Two upright plates, 41.5 mm apart, form the legs and head frame of a 180 g hopping toy that a child builds without glue; 100,000 are needed a year. Measured from the foot pivot, a 6 mm post, each plate takes a 4 mm crossbar 37.5 mm below that can be drawn 4 mm further down, a 3 mm thick spine with a tab 16.5 mm high centred 21.5 mm behind and 86 mm up, an M5 bolt 22.5 mm ahead and 104.5 mm up, and a 3 mm rear brace whose front face lies 24.5 mm behind and whose 3.2 x 17.7 mm slot is centred 8 mm below. A turning peg 8 mm across passes through it 6 mm behind the pivot and travels between 28 and 64 mm up, while a cam spins 1.5 mm from the inner face. A folded card head wraps round the tops of both plates, the inside of its front 39.5 mm ahead of the pivot.

With a cam 1.5 mm away, the inner face must stay flat, so the plate is one sheet: 3 mm plywood, laser-cut. A flat piece also serves both sides.

The peg gets a slot 14 mm wide, from 11 to 68.5 mm up, which leaves 3 mm on each side of it. The leg beside the slot is down to strips of 8 mm in front and 4.5 mm behind.

Higher up the plate widens rearward to 27.5 mm, so that 4.4 mm of wood stands behind the spine's 3.2 x 16.7 mm slot. At the hip a 17.5 mm tab passes through the brace. Notches behind the brace take a rubber ring, which holds the joint without glue.

The crossbar's slot is 4.3 mm wide and 10.5 mm long, so the bar's stroke ends elsewhere. The brow carries the bolt, and reaches 38.5 mm forward, 1 mm short of the card head's front.

The model, in CadQuery:

```python
"""Side plate."""

import cadquery as cq

PLY = 3
PLAY = 0.2  # the spine's tab in its slot
PAD_T = 1.5
M5_HOLE = 5.2
LEG_FRONT, LEG_BACK, SHIN_BACK, LEG_BOTTOM = -9, 17.5, 10.5, -50.5
LEG_TOP, CROWN_BACK = 110.5, 14.5
BROW_FRONT, BROW_BOTTOM = -38.5, 93
NAPE_BACK, NAPE_BOTTOM, NAPE_TOP = 27.5, 69, 100
SHAFT_Y = 6
SLOT_W, SLOT_BOTTOM, SLOT_TOP, SLOT_R = 14, 11, 68.5, 5
EAR_Y, EAR_Z = -22.5, 104.5
HIP_H = 24
PIVOT_HOLE = 6.3
LATCH_SLOT_TOP, LATCH_SLOT_BOTTOM = -35, -45.5
TAB_L, TAB_R, NECK, CORD = 9, 2.5, 14.5, 1.5
NOTCH = CORD + 0.3
SPINE_Y = 20
CROSS_Z = 86
CROSS_TAB = 16.5
BRACE_Y = SPINE_Y + PLY + PAD_T
BRACE_Z = -8
BRACE_TAB = 17.5
DOWEL_D = 4
NOTCH_W = DOWEL_D + 0.3


def rounded(corners):
    """A plate from corners (u, v, radius)."""
    body = cq.Workplane("XY").polyline([corner[:2] for corner in corners]).close().extrude(PLY)
    for u, v, radius in corners:
        if radius:
            body = body.edges(cq.selectors.NearestToPointSelector((u, v, PLY / 2))).fillet(radius)
    return body


def tab(width):
    """A tab along +u that passes one plate and takes a ring behind it."""
    notch_u, notch_v = PLY + NOTCH / 2, NECK / 2 + NOTCH
    return (
        rounded([(0, -width / 2, 0), (TAB_L, -width / 2, TAB_R), (TAB_L, width / 2, TAB_R), (0, width / 2, 0)])
        # the round-bottomed notches that a rubber ring lies in
        .pushPoints([(notch_u, notch_v), (notch_u, -notch_v)])
        .slot2D(2 * NOTCH, NOTCH, 90)
        .cutBlind(PLY)
    )


hip_bottom, hip_top = BRACE_Z - HIP_H / 2, BRACE_Z + HIP_H / 2
plate = rounded([
    (LEG_FRONT, LEG_BOTTOM, 6), (SHIN_BACK, LEG_BOTTOM, 6), (SHIN_BACK, hip_bottom, 3),
    (BRACE_Y, hip_bottom, 0), (BRACE_Y, hip_top, 0), (LEG_BACK, hip_top, 3),
    (LEG_BACK, NAPE_BOTTOM, 3), (NAPE_BACK, NAPE_BOTTOM, 4), (NAPE_BACK, NAPE_TOP, 3),
    (CROWN_BACK, NAPE_TOP, 3), (CROWN_BACK, LEG_TOP, 4), (BROW_FRONT, LEG_TOP, 0.5),
    (BROW_FRONT, BROW_BOTTOM, 0.5), (LEG_FRONT, BROW_BOTTOM, 4)])
plate = plate.union(tab(BRACE_TAB).translate((BRACE_Y, BRACE_Z, 0)))

shaft_slot = (
    cq.Workplane("XY")
    .center(SHAFT_Y, (SLOT_TOP + SLOT_BOTTOM) / 2)
    .rect(SLOT_W, SLOT_TOP - SLOT_BOTTOM)
    .extrude(PLY)
    .edges("|Z")
    .fillet(SLOT_R)
)

result = (
    plate.cut(shaft_slot)
    .moveTo(SPINE_Y + PLY / 2, CROSS_Z)
    .rect(PLY + PLAY, CROSS_TAB + PLAY)
    .cutBlind(PLY)
    .moveTo(0, (LATCH_SLOT_TOP + LATCH_SLOT_BOTTOM) / 2)
    .rect(NOTCH_W, LATCH_SLOT_TOP - LATCH_SLOT_BOTTOM)
    .cutBlind(PLY)
    .moveTo(EAR_Y, EAR_Z)
    .circle(M5_HOLE / 2)
    .cutBlind(PLY)
    .moveTo(0, 0)
    .circle(PIVOT_HOLE / 2)
    .cutBlind(PLY)
)
```
